- Floor plate under one corner of a motion platform. It carries the corner's upright sheets and ties them to the floor.
- Datum: floor level, under the middle of the corner's outer face; x points away from the machine, y sideways.
- Welded on top: a V of 4 mm sheet, its bend at x = -28 and its arms ending at (-173, ±84); and an upright plate across x = -12 to -4, 116 mm wide.
- Resting on top, not welded: two outer walls whose outer faces run from (-12, ±83) to (-135, ±154).
- The floor takes M12 anchors, tightened with a socket from above once the walls stand.
- Load: two legs at their peak, together up to 5.2 kN up or down and 5 kN along x. It acts at x = -88, y = ±81, 94 mm above the floor; an upward pull comes with an inward one.
- Dry indoor room.
- 180 a year.

The plate has to spread a pull of 5.2 kN to floor anchors that can still be reached beside the walls. I set four 14 mm holes 20 mm outside the walls' faces, at (-112, ±164) and (32, ±81), which leaves room for a socket.

The pull acts 24 mm in front of the rear anchors and 120 mm behind the front ones. By itself it loads the rear pair with 5.2 x 120 / 144 = 4.3 kN, about 2.2 kN an anchor. The inward force, 94 mm up, shifts load forward: with all of it, the front pair takes (5.2 x 24 + 5 x 94) / 144 = 4.1 kN, about 2.1 kN an anchor. The rear ones sit some 96 mm from the welded V. Over a strip 100 mm wide and 10 mm thick that bends the plate with 2200 x 96 / 1667 = 127 MPa, just over half the yield of S235.

The outline is a six-sided plate 264 mm long. Its long flanks run parallel to the walls, 17 mm outside the anchors' centres, and its corners are rounded by 15 mm. It is laser-cut in one pass, with no bends or threads. Powder coat goes on after the uprights are welded, so the seams are covered too.

The model, in build123d:

```python
"""Foot."""

import math
from build123d import *

HANDS = (1, -1)
CORNER_ANGLE = -30  # this corner's direction from the machine's centre, from which the foot's outline and anchors are measured below
FOOT_T, FOOT_Y, FOOT_X, FOOT_BACK, FOOT_ROUND = 10, -463, (424, 626), -285, 15
ANCHOR_D, ANCHORS = 14, ((445, -446), (611, -446))  # for M12 floor anchors
NOSE_R = 720
X = Vector(1, 0, 0)
Y = Vector(0, 1, 0)
RADIAL, ACROSS = X.rotate(Axis.Z, CORNER_ANGLE), Y.rotate(Axis.Z, CORNER_ANGLE)


def sin(degrees):
    return math.sin(math.radians(degrees))


def tan(degrees):
    return math.tan(math.radians(degrees))


class Outline(BaseSketchObject):
    """A polygon through (x, y) corners; (x, y, r) rounds that corner."""

    def __init__(self, *corners, mode=Mode.ADD):
        points = [Vector(c[0], c[1]) for c in corners]
        ends = []
        for k, (p, c) in enumerate(zip(points, corners)):
            back, on = (points[k - 1] - p).normalized(), (points[(k + 1) % len(points)] - p).normalized()
            r, half = c[2] if len(c) > 2 else 0, back.get_angle(on) / 2
            ends.append((p + back * r / tan(half), p + (back + on).normalized() * (r / sin(half) - r), p + on * r / tan(half)) if r else (p, None, p))
        edges = []
        for before, (start, middle, end) in zip([ends[-1], *ends], ends):
            if (start - before[2]).length > 1e-6:
                edges.append(Edge.make_line(before[2], start))
            if middle is not None:
                edges.append(Edge.make_three_point_arc(start, middle, end))
        face = Face(Wire(edges))
        super().__init__(face if face.normal_at().Z > 0 else -face, 0, None, mode)


def holes(points, d):
    with Locations(*points):
        Circle(d / 2, mode=Mode.SUBTRACT)


with BuildPart() as foot:
    half = [(FOOT_X[0], FOOT_BACK), (FOOT_X[0], FOOT_Y), (FOOT_X[1], FOOT_Y)]
    local = lambda p: (Vector(*p).dot(RADIAL) - NOSE_R, Vector(*p).dot(ACROSS))
    with BuildSketch():
        Outline(*[(*local(p), FOOT_ROUND) for p in half], *[(local(p)[0], -local(p)[1], FOOT_ROUND) for p in reversed(half)])
        holes([(local(p)[0], hand * local(p)[1]) for p in ANCHORS for hand in HANDS], ANCHOR_D)
    extrude(amount=FOOT_T)

result = foot.part
```
